Please design a locating pin for the removable panels of a laboratory cabinet. Each panel hangs on hooks at its foot and swings shut. Two of these pins near the top then fix its position, and stop it from being lifted while it is latched.

The pin stands on the inner face of a 1.5 mm mild steel panel, which is painted afterwards. Facing it, 14.5 mm away, is a fixed steel bar 6 mm thick with a 9 mm hole. The shut panel must rest against that bar and not bend when someone leans on it. The panel turns about a line 565.5 mm below the pin, in the plane of the bar's front face. Behind the bar, 25 mm is free.

There are six in each machine, so 180 a year.

The pin does two jobs, so it has two diameters. A 14 mm base, 14.5 mm long, fills the gap to the bar, and its shoulder stops the panel. An 8 mm shank, 20 mm long, enters the 9 mm hole with 0.5 mm all round, which leaves room for paint.

The panel swings, so the pin arrives on an arc. When the tip reaches the hole it stands √(565.5² + 20²) - 565.5 = 0.35 mm high. A plain end would have only 0.15 mm to spare. The last 3 mm therefore taper to 5 mm, which leaves about 1.6 mm of room at entry.

All of this is round, so it is turned from bright S235 bar and parted off in one chucking. Mild steel welds to the panel, and the pin is coated with it.

The model, in OpenSCAD:

```openscad
// Panel pin.

$fn = 96;

SKIN = 1.5;
PIN_D = 8;
PIN_L = 20;
INSET = 16;

seat = INSET - SKIN;

// An outline of (radius, z) revolved about Z.
rotate_extrude()
    polygon([
        [0, 0],
        [7, 0],
        [7, seat],
        [PIN_D / 2, seat],
        [PIN_D / 2, seat + PIN_L - 3],
        [PIN_D / 2 - 1.5, seat + PIN_L],
        [0, seat + PIN_L]
    ]);
```
